- 400 a year, for an air gripper 50.8 mm across. The cap joins it to a robot arm and encloses its linkage. It holds no air pressure.
- Datum: mounting face and axis; angles from jaw 1.
- Arm: 25 mm spigot under 2 mm high; M4 screws at 90° and 270°, 44.45 mm apart; 4 mm dowel at radius 20, 30°.
- Gripper body: joint at height 15.9, with a 32.0 mm register 2.3 mm deep round a 16 mm boss. M4 threads at radius 20, 60/180/300°. A 3.18 mm dowel at radius 21, 200°, stands out 4 mm.
- Moving linkage at 0/120/240°: down to height 4.3, out to radius 22.8, 9.52 mm wide. Its pressed cross pins, held in 2.6 mm cheeks, must not escape if they loosen.
- Load: the gripper and a 1 kg part. Indoor use, greased inside.

The cap is round, light and threaded, so it is turned from 7075 bar, milled and anodised.

A 31.94 mm pilot centres it in the body, so the small dowel only has to clock it and gets a slip hole. A 20 mm well and three bays, 12 mm wide and reaching 23.7 mm from the axis, make room for the linkage. A loose pin can drift only (12 − 9.52) / 2 = 1.24 mm before it meets a bay wall, less than its 2.6 mm cheek.

The well's floor at 3.8 mm clears the linkage by 0.5 mm and leaves 1.8 mm above the centring recess. Counterbores sink the three cap screws below the mounting face.

The arm's M4 threads are 12.7 mm deep. Their given pitch leaves 1.2 mm of wall to the rim, the thinnest place beside a thread.

The model, in FreeCAD:

```python
"""Rear cap."""

import math

import FreeCAD as App
import Part
from FreeCAD import Vector

M4 = (4, 0.7)
DRILL_POINT = 140
EDGE = 0.3  # edge breaks and lead-ins
HOUSING_D = 50.8
CAP_H = 15.9
JAW_ANGLES = (0, 120, 240)
SCREW_ANGLES = tuple(a + 60 for a in JAW_ANGLES)
DOWEL_L = 7.94
DOWEL_DRILL = 3.0
MOUNT_PITCH, MOUNT_THREAD = 44.45, 12.7
CENTRING_D, CENTRING_DEPTH = 25.0, 2.0
MOUNT_DOWEL_D, MOUNT_DOWEL_DRILL, MOUNT_DOWEL_DEPTH, MOUNT_DOWEL_R, MOUNT_DOWEL_ANGLE = 4.0, 3.8, 6.0, 20.0, 30
PILOT_D, PILOT_H = 31.94, 1.8  # anodising leaves it 0.02 of play
WELL_D, WELL_Z = 20.0, 3.8
BAY_R, BAY_W, BAY_CORNER = 23.7, 12.0, 3.2  # room for head, links and tails; the walls keep the link pins in
CAP_SCREW_R = 20.0
M4_CLEAR_D, M4_BORE_D, M4_BORE_DEPTH = 4.5, 7.8, 4.4
DOWEL_ANGLE, DOWEL_R, DOWEL_SLIP_D = 200, 21.0, 3.2  # the dowel only clocks the cap, the pilot centres it
DOWEL_DEPTHS = {"body": DOWEL_L / 2, "cap": DOWEL_L / 2 + 0.5}

O, X, Z = Vector(0, 0, 0), Vector(1, 0, 0), Vector(0, 0, 1)


def polar(r, angle, z=0):
    return Vector(r * math.cos(math.radians(angle)), r * math.sin(math.radians(angle)), z)


def point(d):
    """Length of a drill's point."""
    return d / 2 / math.tan(math.radians(DRILL_POINT / 2))


def core(thread):
    """Tap drill."""
    return thread[0] - thread[1]


def half_section(points):
    """The half section through (radius, z) points, to be revolved about z."""
    return Part.Face(Part.makePolygon([Vector(x, 0, z) for x, z in points + points[:1]]))


def drilling(*steps, mouth=EDGE):
    """The room of a blind hole below z = 0: steps of (diameter, depth), a chamfered mouth and the drill's point."""
    points, top = [(0, 0)] + [(steps[0][0] / 2 + mouth, 0)] * (mouth > 0), mouth
    for d, depth in steps:
        points += [(d / 2, -top), (d / 2, -depth)]
        top = depth
    return half_section(points + [(0, -top - point(steps[-1][0]))]).revolve(O, Z, 360)


def tapping(thread, thread_depth, drill_depth, mouth=EDGE):
    return drilling((thread[0], thread_depth), (core(thread), drill_depth), mouth=mouth)


def reaming(d, drill, depth):
    return drilling((d, depth), (drill, depth + 0.6))


r, pilot, centring, top = HOUSING_D / 2, PILOT_D / 2, CENTRING_D / 2, CAP_H + PILOT_H
cap = half_section([
    (0, CENTRING_DEPTH), (centring, CENTRING_DEPTH), (centring, EDGE), (centring + EDGE, 0),
    (r - EDGE, 0), (r, EDGE), (r, CAP_H - EDGE), (r - EDGE, CAP_H), (pilot, CAP_H),
    (pilot, top - EDGE), (pilot - EDGE, top), (WELL_D / 2, top), (WELL_D / 2, WELL_Z), (0, WELL_Z)]).revolve(O, Z, 360)

bay = Part.makeBox(BAY_R, BAY_W, top, Vector(0, -BAY_W / 2, WELL_Z))
bay = bay.makeFillet(BAY_CORNER, [e for e in bay.Edges if e.BoundBox.ZLength > top / 2])
for a in JAW_ANGLES:
    cap = cap.cut(bay.rotated(O, Z, a))

for a in SCREW_ANGLES:
    cap = cap.cut(Part.makeCylinder(M4_CLEAR_D / 2, top, polar(CAP_SCREW_R, a)))
    cap = cap.cut(Part.makeCylinder(M4_BORE_D / 2, M4_BORE_DEPTH, polar(CAP_SCREW_R, a)))

mount_hole = tapping(M4, MOUNT_THREAD, top).rotated(O, X, 180)
for side in (1, -1):
    cap = cap.cut(mount_hole.translated(Vector(0, side * MOUNT_PITCH / 2, 0)))

mount_dowel_hole = reaming(MOUNT_DOWEL_D, MOUNT_DOWEL_DRILL, MOUNT_DOWEL_DEPTH).rotated(O, X, 180)
cap = cap.cut(mount_dowel_hole.translated(polar(MOUNT_DOWEL_R, MOUNT_DOWEL_ANGLE)))

dowel_hole = reaming(DOWEL_SLIP_D, DOWEL_DRILL, DOWEL_DEPTHS["cap"])
cap = cap.cut(dowel_hole.translated(polar(DOWEL_R, DOWEL_ANGLE, CAP_H)))

result = cap.removeSplitter()
Part.show(result)
```
